Refrigerant is filled into a chiller once, at the factory, through a short tube on the compressor. Afterwards that tube has to be closed for good without letting any gas out.

Positions in mm: x right and y forward from the cabinet's middle, z up from the bench.

- Compressor socket: mouth at (71, -35, 140), facing +x, 6.45 bore, 11 deep.
- The compressor's shell reaches x = 65; a removable panel will later stand at x = 104.8. The compressor moves by 1.5, and nothing may touch.
- A shelf lies above, at z = 240. The closing tool comes in from the open side.
- R404A, up to 15 bar at rest, for the life of the unit. No valve, which could seep.
- 1,000 a year.

Without a valve, the tube itself must be the seal, so it is soft copper that can be pinched flat under pressure. The 6.35 × 0.75 mm size fits the 6.45 mm socket and is brazed in over 11 mm.

It runs out to x = 86 and turns up with a 12.5 mm radius, about two diameters. That stands it clear of the shell for the tool, and about 15 mm inside the panel. The copper ends at z = 205, and the braze that shuts it 34.5 mm below the shelf.

The last 12 mm are flattened to 1.5 mm, which is twice the wall, so no bore is left. The flat is about 9.5 mm wide, as the tube's circumference demands, and lies along y, parallel to the panel. A taper of 7.6 mm leads from round to flat and spares the copper a sharp crease.

The flat alone would not hold for life: its walls only touch, and gas would seep along the folds. So while the tool still grips the flat, the tail beyond it is cut off and the end brazed shut; then the tool comes off and the end is checked with a leak detector. The braze is 0.5 mm thick and laps 2 mm down the flat, which leaves 10 mm for the tool.

Until it is pinched, the tube is round and open, and about 50 mm longer than drawn: 20 mm to turn out through the open side and 30 mm for the filling coupling. With the 86 mm that stay, it is cut about 136 mm long. The model shows what stays in the chiller after charging.

CAD program (CadQuery, mm):

```python
"""Charging tube, as it is after charging.

The origin is the middle of its end inside the socket, at (60, -35, 140) in the cabinet; the axes are the cabinet's.
"""

from math import pi
import cadquery as cq

LINE = (6.35, 0.75)
LAP = 11
PINCH_L = 12
BRAZE_T, BRAZE_LAP = 0.5, 2
STUB_END_X = 71
CHARGE_AT = (-35, 140)
TUBE_PITCH = 25
LINE_R = TUBE_PITCH / 2
SOCKET_X = STUB_END_X - LAP
LOOP_X = 86
CHARGE_TOP = 205

d, wall = LINE
run = LOOP_X - SOCKET_X
rise = CHARGE_TOP - CHARGE_AT[1]
flat = rise - PINCH_L
round_end = flat - 1.2 * d

path = (
    cq.Workplane("XZ")
    .lineTo(run - LINE_R, 0)
    .tangentArcPoint((run, LINE_R), relative=False)
    .lineTo(run, round_end)
)
tube = cq.Workplane("YZ").circle(d / 2).circle(d / 2 - wall).sweep(path)


def pinch(plane):
    """The outline of the flattened tube, long along Y."""
    half = pi * (d - wall) / 4 + wall / 2
    y = half - wall
    return (
        plane.moveTo(wall, -y)
        .lineTo(wall, y)
        .threePointArc((0, half), (-wall, y))
        .lineTo(-wall, -y)
        .threePointArc((0, -half), (wall, -y))
        .close()
    )


# Until the closing tool pinches it flat, after charging, the end is round and open, and 50 longer
transition = pinch(
    cq.Workplane("XY", origin=(run, 0, round_end))
    .circle(d / 2)
    .workplane(offset=1.2 * d)
).loft()
tip = pinch(cq.Workplane("XY", origin=(run, 0, flat))).extrude(PINCH_L)

# Braze shuts the cut end while the tool still grips the flat
seal = (
    cq.Workplane("XY", origin=(run, 0, rise - BRAZE_LAP))
    .slot2D(pi * (d - wall) / 2 + wall + 2 * BRAZE_T, 2 * (wall + BRAZE_T), 90)
    .extrude(BRAZE_LAP + BRAZE_T)
)

result = tube.union(transition).union(tip).union(seal)
```
